The plastic cap of a small robot joint needs a seal against card dust and splashes (IP54).

The housing is a round barrel, 76 mm outside and 71 mm inside, cut off at 15° to square. Its sloping end face is the datum. The cap's edge runs parallel to that face and stops 2 mm above it, because the cap rests on three posts inside. The cap's wall is 2 mm thick, in line with the barrel's outside, and a bead stands 1.2 mm further out.

Only three M3 screws hold the cap, and its ABS wall bends easily, so the seal must close with little force. The cap comes off for service. 300 a year.

A barrel cut at 15° has an elliptical end, so a round ring wouldn't follow it. The gasket is the same ellipse: its half axes are 38.6 and 40.0 mm outside, 35.5 and 36.8 mm inside. Its inner edge follows the barrel's bore, and its outer edge runs 0.6 mm past the wall, under the cap's bead.

Little force is available, so I use soft closed-cell foam, which doesn't soak up water. The sheet is 3 mm thick and the gap 2 mm, so it is squeezed by a third. The cap's posts set that squeeze, however hard the screws are tightened.

The ring is laser cut from flat sheet, which needs no tool. The band is only about 3 mm wide, so it has to be laid on the rim with care.

The part in build123d (millimetres):

```python
"""Small gasket."""

from collections import namedtuple
from math import cos, radians
from types import SimpleNamespace
from build123d import *

WRIST_STEP = 94.7
Plug = namedtuple("Plug", "name poles pitch hole depth width height")
POWER_PLUG, WRIST_PLUG = Plug("Power plug", 2, 5.7, 2.2, 7, 11.4, 18), Plug("Wrist plug", 2, 3, 1.3, 3.6, 6.4, 14)  # each passes its wire tube
MOTOR_PLUG = Plug("Motor plug", 3, 3.96, 1.6, 7, 12, 16.5)
PHASE_PLUG = Plug("Phase plug", 3, 5.08, 2, 7.5, 15.2, 16.5)
LARGE = SimpleNamespace(
    name="Large", r=60, front=-60, out=64, port=63, port_r=57, blend=8, rim=45, top=76, crown=10, posts=4, post_r=50,
    socket_d=116, band=11, rubber=1.5,
    wall=3.5, cap_wall=2.5, port_bore=106, land_d=112, land=2,
    m=4, seam=10, seam_start=0, seam_screw=12, spigot=109, spigot_bore=90,
    gear_d=110, gear_pcd=102, gear_bolts=12, gear_face=-57, race=21, ring_d=85, ring_pcd=77, ring=10, cup_d=62, gear_screw=30, flange_screw=16,  # size 25 strain wave gear
    bulkhead=(-25, -17), seal=(32, 4), bearing=(25, 37, 7), bearing_z=(-19, 22), wave_strip=0.5, rotor_bore=19, tube_d=18,
    stator_d=76, stator_bore=48, stack=(-4, 16), winding=5, sleeve_r=45, sleeve_top=24, notch=7, relief=52,
    brake_angle=180, top_post=10, plug_x=36, motor=PHASE_PLUG, motor_y=11.5, power=POWER_PLUG, power_y=(-2.5, -14.5), bus=(20, 22), rise_x=51.5, wire=2.8, motor_wire=2,
    disc=(30.5, 46.5, 0.7), disc_free=1.6, disc_height=0.95, disc_force=215,  # the clutch slips at 1.75 N m, 176 N m at the joint
    nut_d=50, nut_pitch=0.75, star_hub=31, spoke=(7.5, 2.1), spoke_blend=12,
    rated=87, peak=150)  # 9.1 A and 15.7 A at 0.135 N m/A, with 70 % left after the gear; full speed takes 43 V
SMALL = SimpleNamespace(
    name="Small", r=38, front=-40, out=44, port=WRIST_STEP - 44, port_r=36.5, blend=6, rim=31, top=59, crown=8, posts=3, post_r=29,
    socket_d=72, band=9, rubber=1.5,
    wall=2.5, cap_wall=2, port_bore=62, land_d=72, land=9,
    m=3, seam=8, seam_start=22.5, seam_screw=10, spigot=64, spigot_bore=52,
    gear_d=70, gear_pcd=64, gear_bolts=8, gear_face=-38, race=14, ring_d=50, ring_pcd=44, ring=7, cup_d=35, gear_screw=20, flange_screw=12,  # size 14 strain wave gear
    bulkhead=(-15, -9), seal=(21, 3), bearing=(15, 24, 5), bearing_z=(-10.5, 16), wave_strip=0.3, rotor_bore=11, tube_d=10,
    stator_d=43, stator_bore=26, stack=(-2, 10), winding=3, sleeve_r=27, sleeve_top=15, notch=4.5, relief=28,
    brake_angle=120, top_post=6, plug_x=21, motor=MOTOR_PLUG, motor_y=10, power=WRIST_PLUG, power_y=(-1.5, -11), bus=(12, 15), rise_x=31.5, wire=1.8, motor_wire=1.1,
    disc=(20.4, 31.7, 0.4), disc_free=1.1, disc_height=0.6, disc_force=80,  # the clutch slips at 0.39 N m, 39 N m at the joint
    nut_d=35, nut_pitch=0.5, star_hub=19, spoke=(4.6, 2), spoke_blend=6,
    rated=11, peak=28)
RIM_SLANT = 15
GASKET_SHEET = 3
SHIELD = 7
for size in (LARGE, SMALL):
    size.brake_r, size.deck = (size.stator_d / 2 + size.sleeve_r) / 2, size.sleeve_top + SHIELD
    size.end_d, size.core_d = size.bearing[0] - 1, size.bearing[0] + 2.5
    size.lip_d = size.bearing[0] + (size.bearing[1] - size.bearing[0]) * 0.5
    size.lining_d = size.lip_d - 1.5
    size.board_r, size.bush_d = size.r - size.wall - 1.5, size.tube_d + 2
    size.lead_z = size.stack[1] + size.winding / 2 - 0.5
s = SMALL

with BuildPart() as piece:
    with BuildSketch():
        for r, mode in ((s.r + 0.6, Mode.ADD), (s.r - s.wall, Mode.SUBTRACT)):
            Ellipse(r / cos(radians(RIM_SLANT)), r, mode=mode)
    extrude(amount=GASKET_SHEET)

result = piece.part
```
